Design the fixed plain bearing between a pool robot's chassis and its front wheel, which turns at 29 rpm in chlorinated salt water and can load it with 355 N when the drive stalls. Measured from the outer end of the chassis post, the post is 25 mm across there, widens inward by 0.6 degrees a side, is bored 21 mm, and has two opposite notches 4.2 mm wide and 3 mm deep. The wheel's bore is 30.3 mm at 2.5 mm beyond the end, widens inward at the same angle and stops 28.5 mm inside it. A retaining disc bears on the bush 2.8 mm beyond the post's end, with a 19.6 mm spigot that has a 1 mm radius at its root; chassis ribs stand 31.2 mm inside the end. Two go into each robot, 80,000 a year.

The bearing runs wet and slowly, so I choose acetal, which needs no grease and does not rust. Over a journal of 30 x 31 mm, 355 N is only 0.4 N/mm².

The sleeve is injection moulded with a wall of about 2.4 mm. Inside and outside taper by 0.6 degrees, as post and wheel do, so the gaps stay even: 0.1 mm on the post and 0.15 mm under the wheel. The mould parts at the collar, which leaves no line across the journal.

That collar, 35.6 mm across at the inner end, ends 0.2 mm short of the wheel's hub, so it stops the wheel before that can reach the chassis ribs. At the outer end a lip turns in over the post, where the disc holds it. Its 20 mm hole passes the spigot, and a rounded edge clears the spigot's root. Two lugs, 4 mm wide, drop into the notches, so the wheel turns on the bush and the bush cannot turn on the post.

The model, in build123d:

```python
"""Front bush. z runs outward along the axle, and z = 0 lies 30 mm inside the outer end of the chassis post."""

import math
from build123d import *

DRAFT = 0.6
ROOT = 1
WHEEL_Y = 156
WHEEL_W = 32.5
HUB_FOOT = 1.5
JOURNAL = 30
AXLE_D = 25
AXLE_END = 186


def tan(degrees):
    return math.tan(math.radians(degrees))


def rect(x0, x1, y0, y1, r=0):
    return [(x0, y0, r), (x1, y0, r), (x1, y1, r), (x0, y1, r)]


def outline(corners, z=0, inset=0):
    """A closed wire through corners (u, v) or (u, v, radius), moved inward by inset."""
    spots = [Vector(c[0], c[1], z) for c in corners]
    hand = math.copysign(1, sum(a.cross(b).Z for a, b in zip(spots, spots[1:] + spots[:1])))
    edges, ends = [], []
    for k, corner in enumerate(corners):
        a, b = (spots[k] - spots[k - 1]).normalized(), (spots[(k + 1) % len(spots)] - spots[k]).normalized()
        turn = math.atan2(a.cross(b).Z, a.dot(b))
        tip = spots[k] + Vector(-a.Y - b.Y, a.X + b.X) * (hand * inset / (1 + a.dot(b)))
        if len(corner) > 2 and corner[2]:
            r = max(corner[2] - inset * hand * math.copysign(1, turn), 0.3)
            back = r * abs(math.tan(turn / 2))
            edges.append(Edge.make_three_point_arc(tip - a * back, tip + (b - a).normalized() * (r / math.cos(turn / 2) - r), tip + b * back))
            ends.append((tip - a * back, tip + b * back))
        else:
            edges.append(None)
            ends.append((tip, tip))
    lines = [Edge.make_line(p[1], q[0]) for p, q in zip(ends, ends[1:] + ends[:1])]
    return Wire([e for pair in zip(edges, lines) for e in pair if e])


def prism(corners, z0, z1, draft=0, on=Plane.XY, inset=0):
    """The outline at z0, drawn out to z1; it narrows on the way by the draft angle."""
    if not draft:
        return on.location * Solid.extrude(Face(outline(corners, z0, inset)), (0, 0, z1 - z0))
    return on.location * Solid.make_loft([outline(corners, z0, inset), outline(corners, z1, inset + abs(z1 - z0) * tan(draft))], ruled=True)


def block(x0, x1, y0, y1, z0, z1, draft=0, r=0):
    return prism(rect(x0, x1, y0, y1, r), z0, z1, draft)


def turned(profile, at=(0, 0), on=Plane.XY):
    """A profile of (radius, z) corners, revolved about z."""
    return on.location * Pos(*at) * Solid.revolve(Plane.XZ.location * Face(outline(profile)), 360, Axis.Z)


def around(solid, count, start=0):
    return [Rot(0, 0, start + 360 * k / count) * solid for k in range(count)]


end, r, bore = AXLE_END - WHEEL_Y, JOURNAL / 2, AXLE_D / 2 + 0.1
lean, lip = (end + 0.5) * tan(DRAFT), AXLE_D / 2 - 2.5
with BuildPart() as bush:
    add(turned([(bore + lean, -0.5), (r + 2.8, -0.5), (r + 2.8, HUB_FOOT - 0.2), (r + lean, HUB_FOOT - 0.2), (r, WHEEL_W), (r - 0.4, WHEEL_W + 0.3), (lip, WHEEL_W + 0.3, ROOT), (lip, end), (bore, end)]))
    add(around(block(lip, bore + 0.5, -2, 2, end + 1, end - 2.8), 2))  # lugs in the axle post's notches

result = bush.part
```
